A small locking screw on a rotary table is turned with two fingers by a bar through its head, several times a day and often with oily hands.

Distances are from the screw's axis.
- Screw head: 10 mm in diameter, with a 5 mm hole straight across it. The bar must not slide or fall out.
- Table rim: 17.6 mm away at the height of the bar. A wall on the other side is 21 mm away. The bar has to pass both in a full turn.
- Torque: about 1 N m, from two fingers.
- It is fitted once, from one side, and never taken out.
- It stands in the open among chips and cutting fluid.
- One per table, 1,000 tables a year.

The bar should be as long as the table rim allows, because its length is the fingers' leverage. At 30 mm it reaches 15 mm from the screw's axis and passes the rim with 2.6 mm to spare.

It is held by a press fit alone. The middle 10 mm, inside the head, is knurled and measures 5.02 mm in a 5 mm hole. The end that goes in first is thinner, 4.6 mm behind its chamfered tip, and grows to full size only where the head begins. Almost a third of the bar therefore slides in before the press starts. The other end swells to 6 mm, too thick to be pushed through.

Two fingers giving 1 N m press with 33 N at each end. Where the bar leaves the head that makes 33 N x 10 mm / 12.4 mm3 = 27 MPa, so free-cutting steel is ample. All of the shape is round, so it comes off the lathe complete and is then tumbled and blackened.

CAD program (CadQuery, mm):

```python
"""Lock bar. Knurled where it is pressed into the screw's head."""

import cadquery as cq

GRIP_FIT = 0.02
LOCK_HEAD_D = 10
BAR_D = 5
BAR_END_D = 6
BAR_L = 30


def turned(points):
    """Revolves an outline of (radius, z) about Z."""
    return cq.Workplane("XZ").polyline(points).close().revolve(360, (0, 0, 0), (0, 1, 0))


r, end, half = (BAR_D + GRIP_FIT) / 2, BAR_END_D / 2, BAR_L / 2
bar = turned([
    (0, -half),
    (r - 1.2, -half),
    (r - 0.2, 1 - half),
    (r, -LOCK_HEAD_D / 2),
    (r, LOCK_HEAD_D / 2),
    (end, half - 0.5),
    (end - 0.5, half),
    (0, half),
])

result = bar
```
